A drone's folding propeller has two blades that pivot on M5 screws, 31 mm to each side of the shaft's axis, and this part holds the upper ends of those screws so that they aren't loaded from one side only. It lies on the flat top of the hub's centre block, 28 mm long toward the blades and 36 mm wide, and on two 11 mm high bushes round the pivot screws; four M4 screws, at 8.5 mm toward the blades and 13 mm across, pass through it into the motor. At full speed each blade pulls outward with an estimated 2.2 kN, 5 mm below this part and 6 mm above the hub; it works in spray and dust, and 4,000 are needed a year.

The plate is a tie between two pivots. Each blade pulls near the middle of its bush, so the plate takes a little over half: 6/11 of 2.2 kN, or 1.2 kN.

It is flat, so I laser cut it from 2.28 mm 7075-T6 and anodise it. The pivot holes are 5.2 mm, close on the M5 screws, so the plate takes up its share early. The screw bears on the hole with 1.2 kN / (5 × 2.28) = 105 MPa, which this alloy carries easily.

The plate is 88 mm long and 38 mm wide at the middle. It narrows toward the ends, where only one screw is left to hold. Beside each pivot hole 24 mm of width remains, or 55 mm², so the pull there is 22 MPa. Beyond the hole 10 mm is left against tearing out. The four M4 holes are 4.5 mm, and all outer corners have an 8 mm radius.

The model, in CadQuery:

```python
"""Hub plate."""

import cadquery as cq

SIDES = (1, -1)
CORNERS = ((1, -1), (1, 1), (-1, 1), (-1, -1))  # the signs of x and y at the four corners
CLEAR = {3: 3.4, 4: 4.5, 5: 5.5}
PIVOT_R = 31
HUB_PLAN = [(44, 11), (16, 19)]
HUB_SCREW = (8.5, 13)
HUB_PLATE_T = 2.28


def all_quarters(points):
    """A closed outline from its first quarter."""
    half = list(points) + [(-x, y) for x, y in reversed(points)]
    return half + [(-x, -y) for x, y in half]


HUB_SCREWS = [(sx * HUB_SCREW[0], sy * HUB_SCREW[1]) for sx, sy in CORNERS]


cover = (
    cq.Workplane("XY")
    .polyline(all_quarters(HUB_PLAN))
    .close()
    .extrude(HUB_PLATE_T)
    .edges("|Z")
    .fillet(8)
    .faces(">Z")
    .workplane(origin=(0, 0, 0))
    .pushPoints(HUB_SCREWS)
    .hole(CLEAR[4])
    .faces(">Z")
    .workplane(origin=(0, 0, 0))
    .pushPoints([(side * PIVOT_R, 0) for side in SIDES])
    .hole(5.2)
)

result = cover
```
